The right half of a platform behind a cutting gantry's beam. It carries a gas box of about 40 kg and half of a 30 kg pipe manifold, and cables lie on it. 12 a year.

Datum: x = 0 at the beam's middle, y = 0 at the trucks' middle; the beam's rear face is at y = −115.

- Bearers 20 mm wide and 40 mm high, at x = 304, 510, 905, 1,250 and 1,960, reach back to y = −605. All have M8 threads.
- Gas box: M8 at x = 1,250 and 1,960, y = −540 and −400.
- Manifold stand: M8 at x = 304, y = −470 and −340.
- Cable straps: M8 at x = 510 and 905, y = −300 and −135, each with a second M8 screw 27 mm further out, beside the bearer.
- A left half adjoins at x = 0. A mast stands from x = 2,240 outward.
- The free rear edge must be stiff and safe to lean on.

With five bearers doing the carrying, the deck is a single 4 mm S235 sheet, laser-cut and bent once. The widest gap, 690 mm, lies under the gas box, whose bolts go straight into the bearers on either side.

The rear edge folds down 60 mm. That stiffens the free edge and covers the ends of the 40 mm bearers. Fingers that close round the fold meet its lower edge, which the laser leaves sharp. To make it safe to lean on, the sheet's outer edges are broken by 0.3 mm on both faces. The sheet stops 1 mm short of the beam and 0.5 mm short of the middle, so neither joint has to be fitted. It ends at x = 2,100, clear of the mast.

Holes over bearers are 9 mm, for M8 screws to pass. The four beside them have no bearer below, so they are tapped M8 in the sheet itself: three turns of thread, enough to hold down a cable strap.

The part in OpenSCAD (millimetres):

```openscad
// Right deck.

$fn = 96;

BEAM_NEAR = -115;
DECK_L = 4200;
DECK_NEAR = -615;
DECK_EDGE = 60;
DECK_T = 4;
STAND_X = 304;
BOX_BOLT_XS = [1250, 1960];
BOX_BOLT_YS = [-540, -400];
DECK_SCREW_XS = [510, 905];
DECK_SCREW_YS = [-300, -135];
DECK_SCREW_PITCH = 27;  // the deck screws stand in pairs
STAND_BOLT_YS = [-470, -340];
EDGE_BREAK = 0.3;  // on cut edges that a hand meets

BEND_IN = 1.25 * DECK_T;
BEND_OUT = BEND_IN + DECK_T;
LEFT_END = 0.5;
RIGHT_END = DECK_L / 2;
FAR_END = BEAM_NEAR - 1;
eps = 0.01;

module holes(d, xs, ys) {
    for (x = xs, y = ys)
        translate([x, y, -DECK_T - eps])
            cylinder(d = d, h = DECK_T + 2 * eps);
}

// Extrudes a section drawn in y and z along x
module along_x(x, length) {
    translate([x, 0, 0])
        rotate([90, 0, 90])
            linear_extrude(length) children();
}

function bend(r, from, to) = [
    for (i = [0 : $fn / 4])
        let (a = from + (to - from) * i / ($fn / 4))
        [DECK_NEAR + BEND_OUT + r * cos(a), -BEND_OUT + r * sin(a)]
];

// The section of the folded sheet, with its two free ends broken
module folded() {
    c = EDGE_BREAK;
    polygon(concat(
        [[DECK_NEAR + c, -DECK_EDGE], [DECK_NEAR, -DECK_EDGE + c]],
        bend(BEND_OUT, 180, 90),
        [[FAR_END - c, 0], [FAR_END, -c],
         [FAR_END, -DECK_T + c], [FAR_END - c, -DECK_T]],
        bend(BEND_IN, 90, 180),
        [[DECK_NEAR + DECK_T, -DECK_EDGE + c],
         [DECK_NEAR + DECK_T - c, -DECK_EDGE]]
    ));
}

// Everything deeper than this below the sheet's outer face
module below(depth) {
    far = FAR_END + 10;
    low = -DECK_EDGE - 10;
    hull() {
        translate([DECK_NEAR + BEND_OUT, -BEND_OUT])
            circle(BEND_OUT - depth);
        polygon([[DECK_NEAR + depth, low], [far, low], [far, -depth]]);
    }
}

// Room within the outer face, narrowed at both ends
module outer_break() {
    c = EDGE_BREAK + eps;
    length = RIGHT_END - LEFT_END;
    hull() {
        along_x(LEFT_END - eps, length + 2 * eps) below(c);
        along_x(LEFT_END + c, length - 2 * c) below(-eps);
    }
}

// Flares that break the inner face at both ends
module inner_breaks() {
    for (end = [[LEFT_END, 0], [RIGHT_END, 1]])
        translate([end[0], 0, 0])
            mirror([end[1], 0, 0])
                hull() {
                    along_x(-2 * eps, eps) below(DECK_T - EDGE_BREAK - eps);
                    along_x(EDGE_BREAK, eps) below(DECK_T + eps);
                }
}

module deck() {
    difference() {
        // The sheet's outer edges are broken on both faces; those of the holes lie under screws and stay as cut
        intersection() {
            along_x(LEFT_END, RIGHT_END - LEFT_END) folded();
            outer_break();
        }
        inner_breaks();

        holes(9, BOX_BOLT_XS, BOX_BOLT_YS);
        holes(9, DECK_SCREW_XS, DECK_SCREW_YS);
        holes(9, [STAND_X], STAND_BOLT_YS);
        holes(8, [for (x = DECK_SCREW_XS) x + DECK_SCREW_PITCH], DECK_SCREW_YS);
    }
}

deck();
```
